Seven leads pass through a slot in a servo motor's aluminium housing, and its edges must not cut them. Quantity: 3,000 a year.

- Slot: 13 x 21 mm with 4.5 mm corner radii. The wall is 6.5 mm thick at the slot's middle and 7.2 mm at the ends of its long side.
- The slot lies in the floor of a round pocket, 32 mm across and 5 mm deep; its middle is 6.5 mm off the pocket's centre, along the slot's short side.
- A cover's pilot comes down 2 mm into the pocket.
- Leads: three of 2.6 mm and four of 1.3 mm, at 300 V at most, all within 8 mm of the slot's middle.
- The housing reaches 110 °C and vibrates. Adhesive may be used.

At 110 °C, against vibrating leads, I choose silicone: soft, insulating and easily good for the heat. It is pressed in a simple shut mould.

The part is a sleeve with a rim. The sleeve follows the slot with 0.03 mm of clearance all round, for the adhesive, and its wall is 0.97 mm thick. That leaves an opening of 11 x 19 mm, ample for seven leads.

It is 8 mm long. It stands 1.5 mm out of the wall at the slot's middle and 0.8 mm at the far ends, and so covers the inner edge all round. A 7 mm sleeve would stop about 0.2 mm short at the far ends and leave the aluminium edge bare, so a lead that is pulled or shaken against it there could be cut.

The rim is 1.2 mm thick and laps the slot's outer edge by 0.8 mm. It stops the sleeve from dropping through, just fits inside the 32 mm pocket, and stays 1.8 mm under the cover's pilot.

CAD program (FreeCAD, mm):

```python
"""Lead grommet."""

import FreeCAD as App
import Part
from FreeCAD import Vector

LEAD_SLOT_L = 13
LEAD_SLOT_W = 21
LEAD_SLOT_R = 4.5
GROMMET_WALL, GROMMET_L, GROMMET_RIM, GROMMET_RIM_T = 1, 8, 0.8, 1.2  # lines the slot, past its inner edge all round


def lead_slot(more, z):
    """The slot's outline at height z, widened all round."""
    x = LEAD_SLOT_L / 2 + more
    y = LEAD_SLOT_W / 2 + more
    r = LEAD_SLOT_R + more
    up = Vector(0, 0, 1)
    return Part.Face(Part.Wire([
        Part.makeLine(Vector(r - x, -y, z), Vector(x - r, -y, z)),
        Part.makeCircle(r, Vector(x - r, r - y, z), up, 270, 360),
        Part.makeLine(Vector(x, r - y, z), Vector(x, y - r, z)),
        Part.makeCircle(r, Vector(x - r, y - r, z), up, 0, 90),
        Part.makeLine(Vector(x - r, y, z), Vector(r - x, y, z)),
        Part.makeCircle(r, Vector(r - x, y - r, z), up, 90, 180),
        Part.makeLine(Vector(-x, y - r, z), Vector(-x, r - y, z)),
        Part.makeCircle(r, Vector(r - x, r - y, z), up, 180, 270),
    ]))


grommet = lead_slot(GROMMET_RIM, 0).extrude(Vector(0, 0, GROMMET_RIM_T))
grommet = grommet.fuse(lead_slot(-0.03, -GROMMET_L).extrude(Vector(0, 0, GROMMET_L)))
grommet = grommet.cut(lead_slot(-GROMMET_WALL, -GROMMET_L).extrude(Vector(0, 0, 2 * GROMMET_L)))

result = grommet.removeSplitter()
Part.show(result)
```
